The output shaft of a mini servo, with its gear. Datum: lower face of the lower bearing, z up along the axis.

- Lower bearing 9 x 2.5 mm, inside the part; its inner ring (5.3 across) stands still.
- Upper bearing: bore 6, from z = 7.03 to 10.03, fitted over the arm end, with a 0.2 mm shim below it.
- Driving pinion: 12 teeth, module 0.4, 20 degrees, shift +0.5, from z = 1.4 to 4.55, centres 8.7. A 10.8 mm wheel turns above it on the same axis.
- Housing bore round the gear: 13.4 mm.
- Arm: 25-tooth spline, 5.92 across, 4 long, M3 screw, top at z = 14.1.
- Sensor coupler from below: 3.7 mm square, 1.9 long, one way round only.
- Fixed stop rib on the driving pinion's side (+x), its faces at ±90 degrees, radius up to 5.8, z = −1.2 to −0.15; stop the shaft at ±75 degrees.
- Stall 0.95 N m, with 63 N on the arm.
- 3,000 a year.

Centres of 8.7 mm with a 12-tooth pinion allow 31 teeth at a shift of −0.25. The tip is then 13 mm across, 0.2 mm inside the housing. The face is 3 mm, because stall puts about 160 N on the teeth.

I turn it from 16MnCr5, hob the teeth, broach the spline, case-harden it and grind both bearing seats. A groove behind the spline lets the broach run out.

The lower bearing sits in a skirt that reaches 1.4 mm below the teeth, so the tooth force falls between the bearings and both share it. The shoulder is 6.3 mm across, which clears the neighbouring wheel by 0.15 mm. The 5.994 mm journal lets the upper bearing slip on.

The stop is a 30 degree sector under the skirt, 1.05 mm high. At 5.15 mm radius it takes 185 N, too much for a thin pin. The coupler's socket is square with two rounder corners, so it fits one way.

The model, in CadQuery:

```python
"""Output gear."""

import math
import cadquery as cq

LEAD_IN = 0.3
MESH_4 = (0.4, 12, 31, 3)
PRESSURE_ANGLE = 20
BACKLASH = 0.01
TOPPING = 0.1
OUTPUT_SHIFT = -0.25  # thicker teeth and rim on the output gear, and wider centres for the 10.8 mm wheel above the driving pinion
STOP_ANGLE = 75
SPLINE_TEETH, SPLINE_D, SPLINE_ROOT_D, SPLINE_LAND, SPLINE_L, SPLINE_BREAK = 25, 5.92, 5.3, 0.15, 4, 0.4
ARM_SCREW_D = 3
ARM_THREAD_L = 5
ARM_DRILL_D = 2.5
ARM_DRILL_L = 6.5
ARM_SINK_D = 3.6
OUTPUT_L = 14.1
RUNOUT_D, RUNOUT_W = 5.2, 0.4  # groove behind the spline, where its broach runs out
SHOULDER_D, SHOULDER_TOP = 6.3, 6.8
SKIRT_D, SKIRT_H = 11, 1.4  # carries the lower bearing below the teeth, so that the upper one shares their force
RELIEF_D, RELIEF_DEPTH = 6.4, 2.7  # clears the lower bearing's inner ring
KEY_W, KEY_R, KEY_NOSE_R, KEY_DEPTH = 3.8, 1.05, 1.6, 2  # square socket with two rounder corners, which takes the sensor coupler one way only
STOP_OUT = 1.05  # the stop lug under the skirt
UPPER_BORE = 6
LOWER_D = 9
LOWER_W = 2.5
LOWER_SEAT_D = LOWER_D - 0.012
JOURNAL_D = UPPER_BORE - 0.006


def polar(r, angle):
    return (r * math.cos(angle), r * math.sin(angle))


def tip_d(module, count, shift):
    return module * (count + 2 + 2 * shift - 2 * TOPPING * (shift > 0))


def teeth(module, count, shift, z=0, backlash=BACKLASH):
    """Outline of an involute spur gear with a tooth on +x."""
    pressure = math.radians(PRESSURE_ANGLE)
    pitch_r, tip_r = module * count / 2, tip_d(module, count, shift) / 2
    base_r, root_r = pitch_r * math.cos(pressure), pitch_r + (shift - 1.25) * module
    involute = lambda angle: math.tan(angle) - angle
    thick = module * (math.pi / 2 + 2 * shift * math.tan(pressure)) - backlash
    half = lambda r: thick / (2 * pitch_r) + involute(pressure) - involute(math.acos(min(base_r / r, 1)))
    flank_r = base_r + 0.4 * (tip_r - base_r)
    foot, flank, tip = half(base_r), half(flank_r), half(tip_r)
    step = math.tau / count
    wire = cq.Workplane("XY", origin=(0, 0, z)).moveTo(*polar(root_r, -foot))
    for k in range(count):
        mid = k * step
        wire = (
            wire.lineTo(*polar(base_r, mid - foot))
            .threePointArc(polar(flank_r, mid - flank), polar(tip_r, mid - tip))
            .threePointArc(polar(tip_r, mid), polar(tip_r, mid + tip))
            .threePointArc(polar(flank_r, mid + flank), polar(base_r, mid + foot))
            .lineTo(*polar(root_r, mid + foot))
            .threePointArc(polar(root_r, mid + step / 2), polar(root_r, mid + step - foot))
        )
    return wire.close()


def turned(points, angle=360):
    """A turned piece from the (diameter, z) points of its half section."""
    return cq.Workplane("XZ").polyline([(d / 2, z) for d, z in points]).close().revolve(angle, (0, 0, 0), (0, 1, 0))


def serration():
    """Corners of the spline: teeth with a land and 90 degree gaps between them, three corners a tooth."""
    land, step = SPLINE_LAND / SPLINE_D, math.tau / SPLINE_TEETH
    tooth = ((SPLINE_D, -land), (SPLINE_D, land), (SPLINE_ROOT_D, step / 2))
    return [polar(d / 2, k * step + turn) for k in range(SPLINE_TEETH) for d, turn in tooth]


module, _, count, face = MESH_4
spline_z = OUTPUT_L - SPLINE_L
journal_top = spline_z - RUNOUT_W

spline = (
    cq.Workplane("XY", origin=(0, 0, spline_z))
    .polyline(serration())
    .close()
    .extrude(SPLINE_L)
    .cut(turned([
        (SPLINE_D - 2 * SPLINE_BREAK, OUTPUT_L),
        (SPLINE_D + 2 * SPLINE_BREAK, OUTPUT_L - 2 * SPLINE_BREAK),
        (SPLINE_D + 2 * SPLINE_BREAK, OUTPUT_L),
    ]))
)

# Skirt, shoulder, journal and runout groove
body = turned([
    (0, 0),
    (SKIRT_D, 0),
    (SKIRT_D, SKIRT_H),
    (SHOULDER_D, SKIRT_H),
    (SHOULDER_D, SHOULDER_TOP),
    (JOURNAL_D, SHOULDER_TOP),
    (JOURNAL_D, journal_top - LEAD_IN),
    (JOURNAL_D - 2 * LEAD_IN, journal_top),
    (RUNOUT_D, journal_top),
    (RUNOUT_D, spline_z),
    (0, spline_z),
])

# Threaded hole for the arm's screw
arm_hole = turned([
    (0, OUTPUT_L),
    (ARM_SINK_D, OUTPUT_L),
    (ARM_SCREW_D, OUTPUT_L - (ARM_SINK_D - ARM_SCREW_D) / 2),
    (ARM_SCREW_D, OUTPUT_L - ARM_THREAD_L),
    (ARM_DRILL_D, OUTPUT_L - ARM_THREAD_L),
    (ARM_DRILL_D, OUTPUT_L - ARM_DRILL_L),
    (0, OUTPUT_L - ARM_DRILL_L),
])

# Seat of the lower bearing, socket of the coupler, and the stop lug, a sector of the skirt's rim
seat = turned([
    (0, 0),
    (LOWER_SEAT_D + 2 * LEAD_IN, 0),
    (LOWER_SEAT_D, LEAD_IN),
    (LOWER_SEAT_D, LOWER_W),
    (RELIEF_D, LOWER_W),
    (RELIEF_D, RELIEF_DEPTH),
    (0, RELIEF_DEPTH),
])
socket = (
    cq.Workplane("XY", origin=(0, 0, RELIEF_DEPTH))
    .rect(KEY_W, KEY_W)
    .extrude(KEY_DEPTH)
    .edges("|Z and <X")
    .fillet(KEY_R)
    .edges("|Z and >X")
    .fillet(KEY_NOSE_R)
)
lug = turned(
    [(LOWER_SEAT_D + 2 * LEAD_IN, 0), (LOWER_SEAT_D + 2 * LEAD_IN, -STOP_OUT), (SKIRT_D, -STOP_OUT), (SKIRT_D, 0)],
    2 * (90 - STOP_ANGLE),
).rotate((0, 0, 0), (0, 0, 1), 90 + STOP_ANGLE)

result = (
    body.union(teeth(module, count, OUTPUT_SHIFT, SKIRT_H).extrude(face))
    .union(spline)
    .cut(arm_hole)
    .cut(seat)
    .cut(socket)
    .union(lug)
)
```
